- The fixed cross-axle between the wheels of a trailer dolly; 30,000 a year.
- Datum: its middle.
- Two post feet, 48 mm wide strip, are threaded over it, centred at ±147 mm. A bracket sits at the middle. Both are welded on, and their holes will be punched to suit the tube.
- Solid stub axles butt against its ends at ±219.5 mm and are welded all round. Each has a plug, turned to suit the bore, reaching 25 mm inside.
- Wheels push up with 1,535 N each at ±284 mm. The bracket pushes the middle forward with 3.7 kN.
- No permanent bend at 1.5 times these loads.
- Stands outdoors in rain.

Between the feet two moments act at right angles: 1,535 N × 137 mm = 210 N m from the wheels, and 3.7 kN × 294 / 4 = 273 N m from the bracket. Together they make 345 N m.

A drawn S355 tube of 27 × 4.5 mm has a section modulus of 1,551 mm³ and so sees 222 MPa, 333 at proof load, under the 355 MPa yield. The same tube with a 3 mm wall would reach 422 MPa, and a 25 × 4.5 tube 405.

It is sawn square to 439 mm, since the end faces and bore locate the stubs.

Welding both stubs closes the tube, so a 4 mm vent lets the hot air out. It is in the underside, where rain can't settle in it, at 190 mm from the middle: outside the post's foot and just short of the stub's plug.

CAD program (OpenSCAD, mm):

```openscad
// Axle tube.

$fn = 96;

TRACK = 568;
HUB_L = 54;
HUB_OUT = 3;  // beyond the wheel's middle
BEARING_LIP = 1.5;
BEARING_PROUD = 0.5;
END_PLAY = 0.5;  // at each end of the hub
AXLE_D = 27;
AXLE_WALL = 4.5;
VENT_D = 4;  // in the tube's underside
VENT_Y = 190;
COLLAR_T = 3;
COLLAR_Y = TRACK / 2 + HUB_OUT - HUB_L - BEARING_LIP - BEARING_PROUD - END_PLAY;  // outer face
SHOULDER_Y = COLLAR_Y - COLLAR_T;
SHOULDER_L = 8;
AXLE_L = 2 * (SHOULDER_Y - SHOULDER_L);

module tube() {
    rotate([90, 0, 0])
        linear_extrude(AXLE_L, center = true)
            difference() {
                circle(d = AXLE_D);
                circle(r = AXLE_D / 2 - AXLE_WALL);
            }
}

module vent() {
    translate([0, VENT_Y, -AXLE_D])
        cylinder(d = VENT_D, h = AXLE_D);
}

difference() {
    tube();
    vent();
}
```
